A ring turns on a spigot in an outdoor bow accessory, and something has to keep it there. That is this part's job. The archer takes it off by hand, without tools, to change the mount from right to left hand.

Datum is the spigot's end face, 17.92 mm across. The spigot is tapped 3/8-24 UNF from that face, 17 mm deep, and then anodised. The ring is 26 mm outside and ends 0.6 mm short of the datum. A wave washer, 18.3 mm inside and 23.5 mm outside, lies in that gap and must be pressed to 0.6 mm, where it pushes back with 80 N. Turning the ring must not unscrew the part.

Beyond the datum there is room for 6 mm. Grams count, and the colour is black. We need 1,500 a year.

The part is a disc with a threaded stud, turned from one 6061-T6 bar and anodised black. It weighs under 8 g; in steel it would be about 22 g.

The disc's inner face is flat, so it stops hard on the spigot's end. The gap then stays at 0.6 mm however firmly the cap is tightened, and only the wave washer touches both ring and cap. Its drag on the cap is small: 0.15 × 80 N × 10.5 mm = 0.13 N·m.

The disc is 26 mm across to match the ring, and 3.7 mm thick. Its rim has a straight knurl of 102 grooves, 0.8 mm apart, for wet fingers, with chamfers at both edges.

The stud is 12.5 mm long. An 8 mm relief, 2 mm wide, lets the threading tool run out and the disc seat fully. A 0.8 mm chamfer helps the thread start. Anodising thickens both threads: a coat of 0.01 mm, half of it outward, takes 4 × 0.005 = 0.02 mm of the play on each. So the stud's pitch diameter is cut to 8.75 mm before anodising, 0.09 mm under basic, and the cap still turns by hand.

The part in FreeCAD (millimetres):

```python
"""End cap. Origin on the axis, at the face that seats on the spigot's end; the stud points along +Z. The drum is the ring."""

import FreeCAD as App
import Part
from FreeCAD import Vector

STUD_D = 9.525
EDGE = 0.3
DRUM_D = 26
CAP_W, CAP_BEVEL, STUD_BEVEL = 3.7, 0.6, 0.8
GRIP_TEETH, GRIP_W, GRIP_DEPTH = 102, 0.5, 0.14  # straight knurl of 0.8 pitch, drawn shallower than it is rolled
STUD_L, RELIEF_D, RELIEF_W = 12.5, 8, 2
DRUM_R = DRUM_D / 2


def groove(radius, start, length, width, depth):
    """A V along Z on the +X side of a cylinder."""
    profile = Part.makePolygon([
        Vector(radius - depth, 0, start),
        Vector(radius + depth / 2, -0.75 * width, start),
        Vector(radius + depth / 2, 0.75 * width, start),
        Vector(radius - depth, 0, start),
    ])
    return Part.Face(profile).extrude(Vector(0, 0, length))


profile = Part.makePolygon([
    Vector(0, 0, -CAP_W),
    Vector(DRUM_R - CAP_BEVEL, 0, -CAP_W),
    Vector(DRUM_R, 0, -CAP_W + CAP_BEVEL),
    Vector(DRUM_R, 0, -EDGE),
    Vector(DRUM_R - EDGE, 0, 0),
    Vector(RELIEF_D / 2, 0, 0),
    Vector(RELIEF_D / 2, 0, RELIEF_W),
    Vector(STUD_D / 2, 0, RELIEF_W),
    Vector(STUD_D / 2, 0, STUD_L - STUD_BEVEL),
    Vector(STUD_D / 2 - STUD_BEVEL, 0, STUD_L),
    Vector(0, 0, STUD_L),
    Vector(0, 0, -CAP_W),
])
cap = Part.Face(profile).revolve(Vector(0, 0, 0), Vector(0, 0, 1), 360)

vee = groove(DRUM_R, -CAP_W, CAP_W, GRIP_W, GRIP_DEPTH)
grip = [
    vee.rotated(Vector(0, 0, 0), Vector(0, 0, 1), i * 360 / GRIP_TEETH)
    for i in range(GRIP_TEETH)
]

result = cap.cut(grip)
Part.show(result)
```
